Two swing arms carry a cart's drive wheel and rock on a cross shaft through a fixed bracket. I need the bearing for each end of that bracket, 600 a year.

Measure from the bracket's middle. It is 66 mm wide, with a 30 mm bore through it and at least 20 mm of metal radius around the bore. The shaft is 24.95 mm, ground and chromed. The arms' inner faces stand 44 mm to either side, turn with the shaft, and must be kept central with about 0.2 mm of play at each side.

The motion is slow rocking through 5.4 degrees. The worst radial load on one bearing is 6.5 kN, at full wheel load with the steering at its peak. Cornering adds 1 kN along the shaft. Expect dust, and grease only at assembly.

Small, slow rocking under load suits a plain bearing better than balls, which would dent their races. The bush is phosphor bronze, turned and bored in one chucking so that bore and outside run true.

The shank is 30.04 mm, a press fit, and 20 mm long. The bore is turned to 25.04 mm and closes towards 25 as the bush goes in. The gap from bracket to arm is 11 mm, so the flange is 10.8 mm thick and takes the side load itself, with no loose washer. At 36 mm across it stays within the bracket's metal.

The bore runs through the flange too, 30.8 mm in all. Even on the 20 mm inside the bracket alone, the pressure is 6,500/(25 × 20) = 13 MPa, low for greased bronze.

The model, in CadQuery:

```python
"""Pivot bush. z = 0 is the bracket's end face, 33 mm from its middle; +Z points out toward the arm."""

import cadquery as cq

LEAD = 0.5  # lead-in chamfer
PRESS = 0.04  # on a pressed diameter
ARM_IN = 44
SHAFT_D = 25
BRACKET_W = 66
BUSH_D, BUSH_L, BUSH_FLANGE_D, END_PLAY = 30, 20, 36, 0.2

BUSH_FLANGE_H = ARM_IN - BRACKET_W / 2 - END_PLAY
BUSH_BORE = SHAFT_D + PRESS  # closes to size as the bush is pressed in; the room between the two bushes is packed with grease

d = BUSH_D + PRESS
bush = (
    cq.Workplane("XY")
    .circle(BUSH_FLANGE_D / 2)
    .extrude(BUSH_FLANGE_H)
    .union(cq.Workplane("XY").circle(d / 2).extrude(-BUSH_L))
    .faces(">Z")
    .workplane()
    .hole(BUSH_BORE)
    .faces("<Z or >Z")
    .edges()
    .chamfer(LEAD)
)

result = bush
```
